Between the motor and its holding brake sits a plate that carries the shaft's rear bearing (28 × 8 mm, free to float, 65 N sideways, pressed forward by a spring 2 mm high) and takes the brake's 4.5 N m and 14 W. With zero at its brake-side face and the motor's 68.6 mm square body starting at 6.5 mm, the body has a 59 mm bore, M3 threads at (±30.3, ±19.1) and (±19.1, ±30.3), and a 2.9 mm keyway at 30° reaching radius 32.5; the bearing's front face is at 15, the brake, 56 mm across with 51 mm flats facing ±x, seats at 1 with three M3 screws at radius 25 (90°, 210°, 330°), and a 70 mm square housing with a 64 mm bore, a 3 mm dowel at (30.5, 24.5) and M3 screws at (±29.5, ±29.5) closes round it. Motor leads of 1.4 mm pass to the brake's flats; make 600 a year.

One plate has to centre four things, so the bearing seat and the motor spigot are turned in one chucking. The brake's recess and the other spigot face the opposite way and take a second, with the plate turned round in a fixture bored to fit its motor spigot closely. The metal is 6061-T6, which also spreads the brake's heat.

The bearing stands in a 34 mm boss that reaches 8.5 mm into the motor and saves that length outside. Its seat is 28.02 mm, loose enough to float, and 10 mm deep: 8 for the bearing and 2 for the spring.

The brake sits in a 56.1 mm recess. With the motor spigot behind it, the metal there is 8 mm thick and gives its screws full thread. Two curved slots, 4 mm wide at radius 26.4, open beside the brake's flats for the leads.

A pin hole at radius 31 and 30° clocks the plate in the body's keyway. Screw heads on the brake side are sunk 3.2 mm so that the next housing seats flat.

CAD program (build123d, mm):

```python
"""Rear plate."""

from math import cos, radians, sin
from build123d import *

SLIP = 0.05  # spigots in their bores
BEARING_FLOAT = 0.02
LEAD_IN, EDGE_BREAK = 0.5, 0.3
M3 = 3
M3_CLEAR = 3.4
HEAD_BORE_D, HEAD_BORE_DEPTH = 6, 3.2  # counterbore for an M3 socket head
DOWEL_D = 3
DOWEL_DEPTH = 3.5
DOWEL_GRIP = 0.02
FRAME, BODY_R = 70, 4
PLATE_T = 6.5
SCREW_OUT = 30.3
SCREW_ASIDE = 19.1
REAR_BORE_D = 59
KEYWAY_ANGLE = 30
CORNER_PITCH = 59
REAR_BEARING = (12, 28, 8)  # 6001
REAR_SPIGOT_H, PLATE_BORE_D = 2.5, 21
REAR_BOSS_D, REAR_BOSS_TOP = 34, 15
WAVE_GAP = 2
WAVE_SEAT = REAR_BOSS_TOP - REAR_BEARING[2] - WAVE_GAP
BRAKE_SPIGOT_H, BRAKE_SEAT, BRAKE_SEAT_D = 2, 1, 56.1
LEAD_SLOT_R, LEAD_SLOT_W, LEAD_SLOT_ANGLE = 26.4, 4, 30
PLATE_DOWEL_AT = (30.5, 24.5)
KEY_PIN_D, KEY_PIN_R = 2.5, 31  # stands in the motor body's keyway
BRAKE_ROOM_D = 64
BRAKE_CIRCLE = 50
BRAKE_SCREW_ANGLE = 90
UP = (Align.CENTER, Align.CENTER, Align.MIN)
DOWN = (Align.CENTER, Align.CENTER, Align.MAX)
CUT = Mode.SUBTRACT


def polar(r, angle):
    return r * cos(radians(angle)), r * sin(radians(angle))


def circle_of(r, count, first=0):
    return [polar(r, first + k * 360 / count) for k in range(count)]


def corners(dx, dy):
    return [(sx * dx / 2, sy * dy / 2) for sx, sy in ((1, 1), (-1, 1), (-1, -1), (1, -1))]


END_SCREWS = [p for pair in zip(corners(2 * SCREW_OUT, 2 * SCREW_ASIDE), corners(2 * SCREW_ASIDE, 2 * SCREW_OUT)) for p in pair]
CORNER_SCREWS = corners(CORNER_PITCH, CORNER_PITCH)
BRAKE_SCREWS = circle_of(BRAKE_CIRCLE / 2, 3, BRAKE_SCREW_ANGLE)
KEY_PIN_AT = polar(KEY_PIN_R, KEYWAY_ANGLE)


def from_below(points, z=0):
    return [Location((x, y, z), (180, 0, 0)) for x, y in points]


def from_above(points, z=0):
    return [Location((x, y, z)) for x, y in points]


def rims(part, d, z):
    """The round edges of diameter d about the axis, at height z."""
    return [e for e in part.edges().filter_by(GeomType.CIRCLE) if abs(2 * e.radius - d) < 0.005 and (e.arc_center - Vector(0, 0, z)).length < 0.005]


def dowel_hole(d):
    """A reamed hole into -z, with its lead-in."""
    with BuildPart(mode=Mode.PRIVATE) as hole:
        Cylinder(d / 2, DOWEL_DEPTH, align=DOWN)
        Cone(d / 2, d / 2 + EDGE_BREAK, EDGE_BREAK, align=DOWN)
    return hole.part


def curved_slot(r, width, angle, middle=0):
    with BuildSketch(mode=Mode.PRIVATE) as slot:
        with BuildLine() as path:
            CenterArc((0, 0), r, middle - angle / 2, angle)
        SlotArc(path.line.edge(), width)
    return slot.sketch


seat_d, front_d, rear_d = REAR_BEARING[1] + BEARING_FLOAT, REAR_BORE_D - SLIP, BRAKE_ROOM_D - SLIP
with BuildPart() as plate:
    with BuildSketch():
        RectangleRounded(FRAME, FRAME, BODY_R)
    extrude(amount=PLATE_T)
    Cylinder(front_d / 2, PLATE_T + REAR_SPIGOT_H, align=UP)
    Cylinder(REAR_BOSS_D / 2, REAR_BOSS_TOP, align=UP)
    Cylinder(rear_d / 2, BRAKE_SPIGOT_H, align=DOWN)
    with Locations((0, 0, REAR_BOSS_TOP)):
        CounterBoreHole(PLATE_BORE_D / 2, seat_d / 2, REAR_BOSS_TOP - WAVE_SEAT)
    chamfer(rims(plate, seat_d, REAR_BOSS_TOP) + rims(plate, front_d, PLATE_T + REAR_SPIGOT_H) + rims(plate, rear_d, -BRAKE_SPIGOT_H), LEAD_IN)
    with Locations((0, 0, BRAKE_SEAT)):
        Cylinder(BRAKE_SEAT_D / 2, BRAKE_SEAT + BRAKE_SPIGOT_H, align=DOWN, mode=CUT)
    chamfer(rims(plate, BRAKE_SEAT_D, -BRAKE_SPIGOT_H), LEAD_IN)
    with BuildSketch():
        with PolarLocations(0, 2):
            add(curved_slot(LEAD_SLOT_R, LEAD_SLOT_W, LEAD_SLOT_ANGLE))
    extrude(amount=REAR_BOSS_TOP, both=True, mode=CUT)
    with Locations(CORNER_SCREWS + BRAKE_SCREWS):
        Hole(M3 / 2)
    with Locations(from_below(END_SCREWS)):
        CounterBoreHole(M3_CLEAR / 2, HEAD_BORE_D / 2, HEAD_BORE_DEPTH)
    with Locations(from_below([PLATE_DOWEL_AT])):
        add(dowel_hole(DOWEL_D - DOWEL_GRIP), mode=CUT)
    with Locations(from_above([KEY_PIN_AT], PLATE_T)):
        Cylinder((KEY_PIN_D - DOWEL_GRIP) / 2, DOWEL_DEPTH, align=DOWN, mode=CUT)

result = plate.part
```
